Along each upper side of an unmanned aircraft's fuselage a straight member ties five frames together and carries up to 3500 N lengthwise, in pull from the nose payload and in push from a hard landing; four are needed a year. Measured aft from the front frame's forward face, the frames occupy 0–12, 362–368, 841–859, 1128–1140 and 1347–1359 mm, and other parts lie flat against the first and last faces. The member lies against the hull's side, where the fuel tank leaves 55 mm, and from above it must take M4 screws for an equipment shelf at 52 and 312 and for tank straps at 452 and 1032, with no access from below.

Push is the harder case, because the longest free run between frames is 473 mm. A 20 × 20 × 1.5 mm box in 6061-T6 buckles there at about 19 kN, even without help from the hull, against the 3.5 kN asked. It weighs 0.4 kg, and its flat side gives the hull a bonding face.

The box is stock section, sawn to 1357 mm. That leaves it 1 mm inside the outer faces of the first and last frames, so it can't hold off what is fitted there.

A 1.5 mm wall is too thin for a good M4 thread, and nobody can reach a nut inside. Four 6 mm holes in the top wall therefore take blind rivet nuts. At a hole 102 mm² of metal remains, so the stress is 3500 / 102 = 34 MPa.

The model, in FreeCAD:

```python
"""Longeron. x runs aft from its middle, which lies 679.5 mm behind the front frame's forward face; z points up.
The _Y values count from 612 mm behind that face."""

import FreeCAD as App
import Part
from FreeCAD import Vector

RIVET_HOLE = 6
Z = Vector(0, 0, 1)
FRONT_Y = -612
FRAME = 12
FIREWALL_Y = 735
LONGERON = (20, 20, 1.5)
STRAPS_Y = (-160, 420)
SHELF_Y = -430
SHELF_SCREWS = (-130, 130)


def drill(piece, bores):
    """Sinks the holes into the piece that is being built."""
    for at, along, d, depth in bores:
        piece = piece.cut(Part.makeCylinder(d / 2, depth, at, along))
    return piece


SHIELD_Y = FIREWALL_Y + FRAME
LONGERON_MIDDLE = (FRONT_Y + SHIELD_Y) / 2
LONGERON_L = SHIELD_Y - FRONT_Y - 2
LONGERON_SCREWS = [*STRAPS_Y, *(SHELF_Y + y for y in SHELF_SCREWS)]
LONGERON_BORES = [(Vector(y - LONGERON_MIDDLE, 0, LONGERON[1] / 2), -Z, RIVET_HOLE, LONGERON[2] + 1) for y in LONGERON_SCREWS]
section = LONGERON
length = LONGERON_L
bores = LONGERON_BORES

w, h, wall = section
piece = Part.makeBox(length, w, h, Vector(-length / 2, -w / 2, -h / 2))
piece = piece.cut(Part.makeBox(length + 2 * w, w - 2 * wall, h - 2 * wall, Vector(-length / 2 - w, wall - w / 2, wall - h / 2)))
piece = drill(piece, bores)

result = piece
Part.show(result)
```
